A microphone arm made of square steel tubes needs bearings that also act as brakes. Each pivot is an M4 screw through a tube 9 mm square with 1 mm walls, drilled 5.8 mm right through. A painted steel plate stands beside each side face, up to 0.95 mm off it, paint included. Your part goes in from each side, two to a pivot.

The screw squeezes the stack with 320 N. At that squeeze each part should resist turning with about 0.2 N m against its plate, smoothly and without grease. It also takes 300 N across the screw. The tube's thin wall must not run on the thread or cave in when the screw is tightened. There are 16 in an arm, so 800,000 a year.

One moulded piece does all of it: a flange that rubs on the plate, and a shank that bushes the tube. PA6 runs dry on paint, and 30% glass limits creep under the steady squeeze.

The flange is 9 mm across and 0.8 mm thick, which leaves room for paint. Its rubbing face, 8.2 mm outside and 4.1 mm inside, carries 320 N at 8 MPa. With friction of 0.2 at a mean radius of 3.2 mm it resists with 0.2 N m.

The shank is 5.88 mm, so it presses into the 5.8 mm hole by 0.08 mm. Past the wall it tapers to 5.58 mm, for easy entry. It is 4.4 mm long, so two opposite shanks stop 0.2 mm apart. If the walls start to cave in, the shanks meet and hold them. That length also spreads the 300 N along the screw, away from the thin wall.

The model, in FreeCAD:

```python
"""Friction washer. Its shank is pressed into the tube, where it faces the opposite one and backs the walls."""

import FreeCAD as App
import Part
from FreeCAD import Vector

TUBE = 9
TUBE_WALL = 1
WASHER_D, WASHER_T, TUBE_HOLE, BUSH_BORE, BUSH_TIGHT = 9, 0.8, 5.8, 4.1, 0.08  # shouldered friction washers that bush the tubes

shank, end = (TUBE_HOLE + BUSH_TIGHT) / 2, 0.1 - TUBE / 2
bore = BUSH_BORE / 2
profile = [(bore, WASHER_T), (WASHER_D / 2 - 0.4, WASHER_T), (WASHER_D / 2, WASHER_T / 2), (WASHER_D / 2, 0), (shank, 0),
           (shank, -TUBE_WALL - 0.5), (shank - 0.15, end), (bore, end)]
points = [Vector(x, 0, z) for x, z in profile]
washer = Part.Face(Part.makePolygon(points + points[:1])).revolve(Vector(0, 0, 0), Vector(0, 0, 1), 360)

result = washer
Part.show(result)
```
